Design the upper rear cover of a mobile robot, from the left side round the back to the right. It comes off backward for service. Sizes in mm: x to the left of the centreline, y behind the wheel axle, z from the floor.

- Body 545 wide, rear face at y 380, corners R50. Skirt below ends at z 119; roof plate begins at z 342.
- The front cover ends at y 25, up to z 265. Above that a recess for controls begins, and the edge should slope back from it at 50°. M4 nuts behind each side: y 40, z 240; y 92, z 317.
- Bracket nuts, M4: x ±170, z 269.
- Service opening 212 wide, up to z 318. Its door has M4 screws at x ±132: at z 140 into brackets behind, at z 305 into this cover.
- Wheels of 160 diameter, axle z 80, moving 7; guard screw M3 at y 53, z 165.
- Charging socket, 22 panel hole: x 200, z 180. Antenna, M10, left side: y 233, z 147. Its mount has an M3 screw at y 242, z 167.

200 a year.

One sheet wrapped round three sides avoids seams at the corners. It is 2 mm DC01, laser cut, with the corners rolled at 50 mm and then powder coated.

The service opening leaves a strip only 23 mm high along the top, over a span of 212 mm, which would flex. A lip turned inward at its upper edge stiffens it. The lip is 296 mm wide, so it runs 42 mm past the opening on each side, and it is bent before the corners are rolled.

The front edges rise straight to 265 mm and then slope back at 50°. Screws into brackets and panels pass through 5.5 mm holes, to take up bending error. The door's upper screws have no bracket behind them, so the cover itself holds two M4 clinch nuts there. The guards' screws and the antenna mount's get M3 clinch nuts.

The wheel cut-outs have a radius of 92 mm, which leaves 5 mm when a wheel has moved. The top stays 1 mm below the roof.

CAD program (FreeCAD, mm):

```python
"""Rear cover."""

import math
import FreeCAD as App
import Part
from FreeCAD import Vector

HALF_W, HALF_L, CORNER = 272.5, 380, 50
GAP, COVER_HOLE = 1, 5.5  # the seams between covers, and their wide holes for M4, take up the bending tolerance
SHEET = 2
CLEARANCE, BASE_T = 25, 8
FLOOR = CLEARANCE + BASE_T
REAR_SKIRT_TOP = 120
SHELF = 265
TRIM = 342
SEAM, CHEEK_ANGLE = 26, 50  # how the rear cover's cheek rises; the joint between the covers lies at its foot
FRONT_SCREW = (170, 106)
STAY_NUTS = (FRONT_SCREW[1] - FLOOR, 107)
REAR_STAY_X = 132
CHEEK_SCREWS = ((-10, 27), (82, 17))  # along the cheek's edge, and behind it
BUTTON_HOLE = 22.3
ANTENNA_AT = (233, 147)
ANTENNA_LEAN = 25
MOUNT_SCREW = 22
CHARGE_SOCKET_AT = (200, 180)
HATCH_W = 212
HATCH_ZS = (53, 318)
DOOR_SCREW_Z = 305
LINTEL = (148, 18)
ARCH_R = 92
GUARD_SCREW_R = 100
GUARD_SCREW_ANGLES = (58, 122, 190, 350)
WHEEL_D = 160
AXLE = WHEEL_D / 2
CLINCH = {3: 4.2, 4: 5.4, 6: 8.7}  # holes for clinch nuts and standoffs
AHEAD = Vector(0, -1, 0)
ACROSS = Vector(-1, 0, 0)


def both(x, z):
    return [(x, z), (-x, z)]


def polar(r, angles):
    return [(r * math.cos(math.radians(a)), r * math.sin(math.radians(a))) for a in angles]


def eared(half, root, end, z, height, r):
    """A block from -half to half, from y = root to y = end, with round upright corners at its end."""
    block = Part.makeBox(2 * half, abs(end - root), height, Vector(-half, min(root, end), z))
    corners = [e for e in block.Edges
               if abs(e.CenterOfMass.y - end) < 0.01 and abs(e.CenterOfMass.x) > 0.01]
    return block.makeFillet(r, corners)


def drill_side(y, z, d, depth=2 * HALF_W):
    """A hole into the side at x = HALF_W, by default through both sides."""
    return Part.makeCylinder(d / 2, depth, Vector(HALF_W, y, z), ACROSS)


def drill_rear(x, z, d):
    """A hole through the rear face; a thread is a hole of its major diameter."""
    return Part.makeCylinder(d / 2, SHEET, Vector(x, HALF_L, z), AHEAD)


CHEEK_UP = Vector(0, *polar(1, [CHEEK_ANGLE])[0])
CHEEK_BACK = Vector(0, CHEEK_UP.z, -CHEEK_UP.y)
CHEEK_SPOTS = [Vector(0, SEAM, SHELF) + CHEEK_UP * s + CHEEK_BACK * n for s, n in CHEEK_SCREWS]
COVER_SCREWS = both(FRONT_SCREW[0], TRIM - STAY_NUTS[0])

# the sheet rolled round the rear
height = TRIM - GAP - REAR_SKIRT_TOP
cover = eared(HALF_W, SEAM, HALF_L, REAR_SKIRT_TOP, height, CORNER)
cover = cover.cut(eared(HALF_W - SHEET, SEAM, HALF_L - SHEET, REAR_SKIRT_TOP, height, CORNER - SHEET))

# the wheel arches and the holes of the guards' nuts
cuts = [drill_side(0, AXLE, 2 * ARCH_R)]
cuts += [drill_side(y, AXLE + z, CLINCH[3]) for y, z in polar(GUARD_SCREW_R, GUARD_SCREW_ANGLES)]

# the cheeks
foot = Vector(-HALF_W, SEAM, SHELF)
cheek = Part.makePolygon([
    foot,
    foot + CHEEK_UP * ((TRIM - SHELF) / CHEEK_UP.z),
    Vector(-HALF_W, SEAM, TRIM),
    foot,
])
cuts.append(Part.Face(cheek).extrude(Vector(2 * HALF_W, 0, 0)))
cuts += [drill_side(spot.y, spot.z, COVER_HOLE) for spot in CHEEK_SPOTS]

# the opening behind the rear door
hatch = Part.makeBox(HATCH_W, SHEET, HATCH_ZS[1] - HATCH_ZS[0],
                     Vector(-HATCH_W / 2, HALF_L - SHEET, HATCH_ZS[0]))
cuts.append(hatch.makeFillet(2, [e for e in hatch.Edges if e.Length < SHEET + 0.01]))

# room for the lintel's bend
lip = TRIM - GAP - 2 * SHEET
cuts.append(Part.makeBox(2 * (LINTEL[0] + SHEET), 2 * SHEET, 2 * SHEET,
                         Vector(-LINTEL[0] - SHEET, HALF_L - SHEET, lip)))

cuts += [drill_rear(x, z, COVER_HOLE) for x, z in COVER_SCREWS + both(REAR_STAY_X, FLOOR + STAY_NUTS[1])]
cuts += [drill_rear(x, z, CLINCH[4]) for x, z in both(REAR_STAY_X, DOOR_SCREW_Z)]
cuts.append(drill_rear(*CHARGE_SOCKET_AT, BUTTON_HOLE))

lean = math.radians(ANTENNA_LEAN)
cuts.append(drill_side(*ANTENNA_AT, 10.5, SHEET))
cuts.append(drill_side(ANTENNA_AT[0] + MOUNT_SCREW * math.sin(lean),
                       ANTENNA_AT[1] + MOUNT_SCREW * math.cos(lean), CLINCH[3], SHEET))

cover = cover.cut(cuts)

# the lintel: it stiffens the strip over the opening
section = Part.Face(Part.makePolygon([
    Vector(-LINTEL[0], HALF_L - SHEET, lip),
    Vector(LINTEL[0], HALF_L - SHEET, lip),
    Vector(LINTEL[0], HALF_L, lip),
    Vector(-LINTEL[0], HALF_L, lip),
    Vector(-LINTEL[0], HALF_L - SHEET, lip),
]))
hinge_y = HALF_L - 2 * SHEET
bend = section.revolve(Vector(0, hinge_y, lip), Vector(1, 0, 0), 90)
leaf = eared(LINTEL[0], hinge_y, hinge_y - LINTEL[1], TRIM - GAP - SHEET, SHEET, 3)

result = cover.fuse([bend, leaf]).removeSplitter()
Part.show(result)
```
